- Purpose: carry eight live M5 studs beside a resistor stack and insulate them from each other.
- Datum: midway between two M5 fixing screws, 382 mm apart.
- Studs, on the same line: at +167, +122, +85, +42, −31, −78, −119 and −167 mm. Their leads fix these places.
- Each stud is a hexagon-head screw, 8 mm across flats with a 3.5 mm head. The head is on the stack side, out of a spanner's reach, and must not turn as nuts are tightened from outside.
- Bare copper crosses 15 mm in front of the line; stay 4 mm clear of it.
- 660 V, dust and vibration. Cables are clamped elsewhere.
- Resistance wire at up to 315 °C is about 40 mm away; cool air enters here.
- Make 2,000 a year.

Glass-epoxy laminate G10 insulates, holds a tightened stud and needs no mould. At 2,000 a year a sawn strip, drilled and milled from one side, is enough.

The strip is 410 × 30 × 5 mm. The row of holes sits 5 mm off centre, so the front edge is only 10 mm from the studs and stays 5 mm clear of the copper. All ten holes are 5.5 mm.

Each stud's head drops into a pocket 8.2 mm wide and 2.5 mm deep. A hexagon 8 mm across flats measures 9.2 mm over its corners, so it cannot turn. The pocket is 14 mm long with round ends, as a cutter leaves them. Its straight sides are 5.8 mm, longer than the hexagon's 4.6 mm flats. Under the head 2.5 mm of laminate remains.

The wire's heat is the open question: the strip's temperature must be measured.

The part in CadQuery (millimetres):

```python
"""Terminal strip. The studs' heads are sunk into the side that faces the stack.

The origin is the middle of that side, 5 mm behind the datum: the holes lie at Y = -5, and the front is -Y.
"""

import cadquery as cq

SHEET = 2
ELEMENTS, PITCH, TOP_PLATE = 10, 40, 483
COLLAR_H = 14
CUSHION_T = 1
STRIP_T, STRIP_W, STRIP_L, STRIP_Y = 5, 30, 410, -47
STUD_Y, HOLE_D = -52, 5.5
STUD_Z = (470, 425, 388, 345, 272, 225, 184, 136)
POCKET_L, POCKET_W, POCKET_DEPTH = 14, 8.2, 2.5           # takes a stud's hexagon head and keeps it from turning
M16_WASHER = (17, 30, 2)
PLATE_Z = {n: TOP_PLATE - (n - 1) * PITCH for n in range(1, ELEMENTS + 1)}
STACK_Z = (TOP_PLATE + PLATE_Z[ELEMENTS]) / 2
TO_COLLAR = TOP_PLATE - STACK_Z + SHEET / 2 + CUSHION_T + M16_WASHER[2] + COLLAR_H / 2
STRIP_SCREW_Z = (STACK_Z - TO_COLLAR, STACK_Z + TO_COLLAR)

pockets = (
    cq.Workplane("YZ")
    .pushPoints([(STUD_Y - STRIP_Y, z - STACK_Z) for z in STUD_Z])
    .slot2D(POCKET_L, POCKET_W, 90)
    .extrude(POCKET_DEPTH)
)
holes = (
    cq.Workplane("YZ")
    .pushPoints([(STUD_Y - STRIP_Y, z - STACK_Z) for z in STUD_Z + STRIP_SCREW_Z])
    .circle(HOLE_D / 2)
    .extrude(STRIP_T)
)
strip = cq.Workplane("YZ").rect(STRIP_W, STRIP_L).extrude(STRIP_T).cut(pockets).cut(holes)

result = strip
```
